- The left hand of a life-size woman manikin. Students hold it, pose it and lay it on the belly, so it should feel soft.
- Datum: the wrist pin's axis, which runs from thumb side to little-finger side.
- The forearm ends in a fork: slot 22 mm wide, ears 18 mm in radius about the pin, root of the slot 17.8 mm from the pin.
- The pin is a 9 mm sleeve. A rubber washer 25 x 1.2 mm lies on each side and is squeezed to hold the pose.
- The wrist bends 75 degrees each way.
- Fingertips 155 to 190 mm from the pin.
- Worst load: 50 N on the hand.
- 400 needed a year.

Soft rotomoulded vinyl gives a seamless hand with hollow fingers from one mould. It is parted along the sides of the fingers. The wall is only 2 mm, so that even the slim fingertips stay hollow and give a little.

The wrist is a tongue 20 mm thick, which leaves 1 mm a side for the squeezed washers. Its end has a 17 mm radius about the pin and clears the root of the slot by 0.8 mm. Square shoulders stand 18.8 mm from the pin, just clear of the fork's 18 mm ears. The seam is 0.8 mm only at mid-thickness: the ears are round and the shoulders flat, so beside the tongue it opens toward the back and the palm into a notch up to 23 mm wide. As the wrist bends, the shoulder closes the notch on that side, and the edge of the hand passes over the end of the forearm.

A 9.2 mm hole takes the sleeve. It bears on two 2 mm walls, so a straight pull of 50 N gives 50 / (2 x 2 x 9) = 1.4 MPa, little enough for soft vinyl. A sideways load goes through the tongue's faces and the washers into the ears.

The palm is slightly hollow, the fingers curl toward it, and the thumb lies along the forefinger.

The part in build123d (millimetres):

```python
"""Left hand."""

import math
from collections import namedtuple
from functools import cache
from build123d import *

FAR = 300
SMALL_WALL = 2
SEAM = 0.8
INNER_ROUND = 0.7
TONGUE = 20
FRICTION_T = 1
WRIST_R = 18
PALM = [(40, -20, 40, 20, 27, -27, 0.5, 3, 3), (5, -20, 5, 20, 27, -27, 0.5, 3, 3), (-18, -19, -18, 19, 28, -28, 0.5, 2.8, 2.8),
        (-35, -18, -35, 21, 34, -35, 0.45, 2.2, 3), (-72, -16, -72, 15, 44, -36, 0.4, 2.2, 3), (-96, -14, -96, 13, 47, -37, 0.45, 2.4, 3)]
PALM_HOLLOW = (-62, 4, 26, 16, 5)  # x and y of its middle, reach along and across, depth
FINGERS = [[(-108, 36, 3, 8), (-127, 35, 4, 8.5), (-143, 33, 9, 7.5), (-160, 30, 17, 6.5)],
           [(-112, 16, 0, 8.5), (-138, 16, 1, 9.5), (-161, 15, 8, 8.5), (-181, 14.5, 19, 7)],
           [(-114, -4.5, -1, 9), (-140, -4.5, 0, 10), (-165, -3, 7, 8.5), (-187, -0.5, 19, 7)],
           [(-112, -26, 1, 9), (-136, -25, 1, 9.5), (-158, -21.5, 7, 8.5), (-178, -17, 17, 7)]]
THUMB, THUMB_BAND = [(-71, -49.5, 9, 9.5), (-88, -48.5, 14, 10.5), (-107, -48.5, 18, 10.5), (-133, -44.5, 21, 8.5)], 3
WRIST_SLOT = (17, TONGUE + 2 * FRICTION_T, 90, 270)
SLEEVE_HOLE = 9.2
PITCH = {2: 0.4, 3: 0.5, 4: 0.7, 5: 0.8, 6: 1, 8: 1.25}  # ISO 261
HANGING = (Align.CENTER, Align.CENTER, Align.MAX)


def near(*offsets):
    return math.exp(-math.hypot(*offsets) ** 2)


def band(row, count):
    """Corners round a hand or foot: count of them across its back, and as many back across its palm or sole."""
    x0, z0, x1, z1, y0, y1, widest, *fullness = row
    back, sole = Vector(x0, (y0 + y1) / 2, z0), Vector(x1, (y0 + y1) / 2, z1)
    middle, corners = sole + (back - sole) * widest, []
    for crest, power, reach in zip((back, sole), fullness, (y0 - y1, y1 - y0)):
        for k in range(count):
            out = math.sin(0.9 * math.pi * (0.5 - k / (count - 1)))
            corners.append(middle + Vector(0, out * reach / 2) + (crest - middle) * (1 - abs(out) ** power) ** (1 / power))
    return corners


def digit(joints, sideways):
    """Four corners round a finger or toe at each joint, between the joints, and round its tip."""
    spots, radii = [Vector(joint[:3]) for joint in joints], [1.08 * joint[3] for joint in joints]
    bones = [(b - a).normalized() for a, b in zip(spots, spots[1:])]
    frames = []
    for a, b, before, along, r, s in zip(spots, spots[1:], bones[:1] + bones, bones, radii, radii[1:]):
        frames += [(a, before + along, r), ((a + b) / 2, along, 0.47 * (r + s))][:1 + ((b - a).length > 2 * r and b != spots[-1])]
    frames += [(spots[-1] - bones[-1] * 0.9 * radii[-1], bones[-1], radii[-1]), (spots[-1], bones[-1], 0.65 * radii[-1])]
    return [[at + side * u * r + side.cross(along).normalized() * v * r for u, v in ((-1, 1), (1, 1), (1, -1), (-1, -1))]
            for at, along, r in frames for side in [along.cross(sideways).cross(along).normalized()]]


def meshes_between(rings):
    return [(a[k - 1], a[k], b[k], b[k - 1]) for a, b in zip(rings, rings[1:]) for k in range(len(a))]


def meshes_across(ring):
    return [(ring[k], ring[k + 1], ring[-2 - k], ring[-1 - k]) for k in range(len(ring) // 2 - 1)]


def cage(rows, digits, thumb=()):
    """The net of four-sided meshes round a hand or foot: its bands, a web between each two digits, and the digits."""
    sideways = Vector(0, rows[0][5] - rows[0][4])
    bands, limbs = [band(row, 2 * len(digits)) for row in rows], [digit(joints, sideways) for joints in digits]
    roots = [*(p for rings in limbs for p in rings[0][:2]), *(p for rings in limbs[::-1] for p in rings[0][2:])]
    net = [*meshes_between([*bands, roots]), *meshes_across(roots)[1::2], *meshes_across(bands[0][::-1])]
    if thumb:
        a, b, c, d = net.pop(THUMB_BAND * len(roots) + len(roots) // 2)
        limbs.append([(d, a, b, c), *digit(thumb, sideways)])
    return net + [mesh for rings in limbs for mesh in (*meshes_between(rings), rings[-1])]


def sculpted(net, wall=0, shape=Vector):
    """The smooth solid within a net, one bicubic patch to a mesh. shape moves each corner; with wall it is the room inside."""
    number = {}
    meshes = [[number.setdefault(tuple(p), len(number)) for p in mesh] for mesh in net]
    fans = [[(*mesh[k:], *mesh[:k]) for mesh in meshes for k in range(4) if mesh[k] == n] for n in range(len(number))]

    def patches():
        knots = [sum((inner[a, b] for a, b, _, _ in fan), Vector()) / len(fan) for fan in fans]
        rim = {(a, d): (inner[a, b] + inner[a, d]) / 2 for fan in fans for a, b, _, d in fan}
        return [Face.make_bezier_surface([[knots[a], rim[a, d], rim[d, a], knots[d]], [rim[a, b], inner[a, b], inner[d, a], rim[d, c]],
                                          [rim[b, a], inner[b, c], inner[c, d], rim[c, d]], [knots[b], rim[b, c], rim[c, b], knots[c]]]) for a, b, c, d in meshes]

    def quarters():
        return [(side, patch, uv) for mesh, patch in zip(meshes, patches())
                for side, uv in zip(zip(mesh, mesh[1:] + mesh[:1]), ((0.15, 0.15), (0.85, 0.15), (0.85, 0.85), (0.15, 0.85)))]

    corners = [shape(Vector(p)) for p in number]
    inner = {(a, b): (len(fan) * corners[a] + 2 * corners[b] + corners[c] + 2 * corners[d]) / (len(fan) + 5) for fan in fans for a, b, c, d in fan}
    if wall:
        goals = {side: patch.position_at(*uv) - patch.normal_at(*uv) * wall for side, patch, uv in quarters()}
        for _ in range(4):
            inner = {side: inner[side] + goals[side] - patch.position_at(*uv) for side, patch, uv in quarters()}
    return Solid(Shell(patches()))


def slab(x=(-3 * FAR, 3 * FAR), y=(-2 * FAR, 2 * FAR), z=(-2 * FAR, 2 * FAR), wall=0):
    """All that lies between the given planes, less a wall."""
    return Solid.make_box(*(b - a - 2 * wall for a, b in (x, y, z)), Plane((x[0] + wall, y[0] + wall, z[0] + wall)))


Bore = namedtuple("Bore", "at out d depth tapped blind", defaults=(False, False))


def facing(at, out, x_dir=None):
    """A plane at that point whose Z looks along out."""
    out = Vector(out).normalized()
    x_dir = Vector(x_dir or ((0, 1, 0) if abs(out.X) > 0.9 else (1, 0, 0)))
    return Plane(at, x_dir - out * x_dir.dot(out), out)


def seat(hole, lift=0):
    """Where a screw or washer stands on a hole."""
    return facing(hole.at, hole.out).location * Pos(Z=lift)


def drill(holes, mode=Mode.SUBTRACT):
    """Drills the part that is being built."""
    for hole in holes:
        with Locations(seat(hole)):
            Cylinder(hole.d / 2, hole.depth, align=HANGING, mode=mode)
            if hole.blind:
                Cylinder(tap_drill(hole.d) / 2, hole.depth + 3 * PITCH[hole.d], align=HANGING, mode=mode)


def tap_drill(d):
    return round(d - PITCH[d] + 0.01, 1)


def eased(room, radius):
    """The melt leaves no knife edge inside a shell."""
    sides = {}
    for face in room.faces():
        for edge in face.edges():
            sides.setdefault(edge, []).append(face)
    sharp = [edge for edge, pair in sides.items() if any(pair[0].normal_at(edge @ t).get_angle(pair[-1].normal_at(edge @ t)) > 100 for t in (0.02, 0.5, 0.98))]
    return room.solid().fillet(radius, sharp) if sharp else room


def hollowed(form, wall, windows=(), holes=(), rounding=INNER_ROUND, sinks=()):
    """A rotomoulded shell, routed and drilled."""
    with BuildPart() as shell:
        add(form(0))
        add(eased(form(wall), rounding), mode=Mode.SUBTRACT)
        with BuildPart(mode=Mode.SUBTRACT):
            for window in windows:
                with BuildSketch(window.plane):
                    add(window.outline)
                extrude(amount=-window.depth)
            drill(holes, Mode.ADD)
            for sink in sinks:
                add(sink)
    return shell.part


def palm_line(p):
    """The palm is hollow between the balls of thumb and little finger."""
    x, y, long, wide, deep = PALM_HOLLOW
    return p - Vector(0, 0, deep * near((p.X - x) / long, (p.Y - y) / wide) * (p.Z > 0))


@cache
def hand_form(wall):
    """The left hand, with its palm toward Z."""
    with BuildPart() as wrist:  # a square shoulder on both sides of the tongue
        add(slab(x=(-WRIST_R - SEAM, FAR)))
        with BuildSketch(Plane.XZ):
            SlotCenterPoint((-WRIST_R, 0), (0, 0), 2 * WRIST_SLOT[0])
        extrude(amount=TONGUE / 2, both=True, mode=Mode.SUBTRACT)
        if wall:
            offset(amount=wall)
    with BuildPart() as form:
        add(sculpted(cage(PALM, FINGERS, THUMB), wall, palm_line))
        add(wrist.part, mode=Mode.SUBTRACT)
    return form.part


def cross_hole(at, width, d=SLEEVE_HOLE):
    x, _, z = at
    return Bore((x, -width / 2 - 1, z), (0, -1, 0), d, width + 2)


TONGUE_HOLES = [cross_hole((0, 0, 0), TONGUE)]


@cache
def make_left_hand():
    return hollowed(hand_form, SMALL_WALL, holes=TONGUE_HOLES)


result = make_left_hand()
```
